The sonar of our survey boat hangs on a pole under the platform's nose. Drag of 40 N on the head, 270 mm below the platform, tries to pitch that nose, which is 4 mm sheet with an open window round the pole. Up to 60 N also hangs from the pole. We want it stiffened from below.

Datum: the pole's axis at the platform's flat underside.
- The pole's carrier, 118 mm wide and 46 long, hangs there on four M5 bolts at 47 mm to each side, 13 fore and aft. A round seat on it, 32 mm across, must stay free.
- The nose's window ends 64 mm aft; the platform's shoulders begin 79 mm aft.
- The nose's edges are turned down in flanges 19 mm deep, which spread toward the stern and end 28 mm aft. Their inner faces lie 69 mm to each side at 24 mm ahead of the pole.
- An equipment case covers the top from 85 mm aft, so nothing may stand proud there.
- Nuts under the case lie 85 mm to each side, 130 mm aft.

Spray and salt; 20 a year.

The load is 40 x 270 + 60 x 64 = 14,600 N·mm at the window's end, and depth resists it better than thickness. So this is a channel with its legs down: 3 mm 5052-H32, laser cut, bent and powder coated.

It is 132 mm wide outside, so its legs pass the carrier with 4 mm to spare each side, clear the nose's flanges by 3 mm at the fore end and stay well inside the case's nuts. The legs are 23 mm deep. Beside the pole the web is forked, 68 mm wide, which keeps the seat free. The two remaining angles have a second moment of about 13,900 mm⁴, and 14,600 x 17 / 13,900 = 18 MPa at the legs' edges.

The beam runs from 24 mm ahead of the pole to 186 mm aft, well past the shoulders, where the platform is stiff again. The carrier's own bolts clamp its fore end. Four countersunk M4 screws, 94 and 172 mm aft, hold the rest, flush under the case. A 64 mm hole opens the web between them.

CAD program (FreeCAD, mm):

```python
"""Nose beam. y runs aft from the bow and z up from the web's underside: the pole's axis is at y = 436, the platform's underside at z = 3."""

import FreeCAD as App
import Part
from FreeCAD import Vector

SIDES = (1, -1)
BEND_RATIO = 1.25  # inside radius over thickness
NOSE_WINDOW_AFT = 500
BEAM_T, BEAM_YS, BEAM_HALF, BEAM_DEPTH, BEAM_FORK, BEAM_SCREW_YS = 3, (412, 622), 66, 23, 34, (530, 608)  # the channel under the nose
POLE_Y = 436
CARRIER_BOLTS = (94, 26)


def grid(across, along):
    """The corners of a centred rectangle."""
    return [(x * across / 2, y * along / 2) for x, y in ((-1, -1), (-1, 1), (1, 1), (1, -1))]


def rounded(shape, radius, centres):
    """A shape with the edges that have these midpoints filleted."""
    edges = [e for e in shape.Edges if any(e.CenterOfMass.distanceToPoint(c) < 1e-3 for c in centres)]
    return shape.makeFillet(radius, edges)


def block(half, top, radius):
    """A block as long as the beam, from the flanges' lower edges up to top, with its upper long edges rounded."""
    fore, aft = BEAM_YS
    bottom = BEAM_T - BEAM_DEPTH
    box = Part.makeBox(2 * half, aft - fore, top - bottom, Vector(-half, fore, bottom))
    return rounded(box, radius, [Vector(side * half, (fore + aft) / 2, top) for side in SIDES])


BEAM_SCREWS = [(side * CARRIER_BOLTS[0] / 2, y) for side in SIDES for y in BEAM_SCREW_YS]


def nose_beam():
    """A channel whose web forks round the pole."""
    fore, aft = BEAM_YS
    inside = BEND_RATIO * BEAM_T
    beam = block(BEAM_HALF, BEAM_T, inside + BEAM_T).cut(block(BEAM_HALF - BEAM_T, 0, inside))

    window = Part.makeBox(2 * BEAM_FORK, NOSE_WINDOW_AFT - fore + 1, BEAM_T + 2, Vector(-BEAM_FORK, fore - 1, -1))
    beam = beam.cut(window)
    beam = rounded(beam, 12, [Vector(side * BEAM_FORK, NOSE_WINDOW_AFT, BEAM_T / 2) for side in SIDES])
    tips = [Vector(side * BEAM_FORK, fore, BEAM_T / 2) for side in SIDES]
    tips += [Vector(side * (BEAM_HALF - BEAM_T / 2), y, BEAM_T - BEAM_DEPTH) for side in SIDES for y in BEAM_YS]
    beam = rounded(beam, 3, tips)

    holes = [*((x, POLE_Y + y, 5.5) for x, y in grid(*CARRIER_BOLTS)), *((x, y, 4.5) for x, y in BEAM_SCREWS), (0, sum(BEAM_SCREW_YS) / 2, 64)]
    return beam.cut([Part.makeCylinder(d / 2, BEAM_T + 2, Vector(x, y, -1)) for x, y, d in holes])


# clamped by the pole carrier's bolts, it carries the nose's flanges on past the shoulders and under the case
result = nose_beam().removeSplitter()
Part.show(result)
```
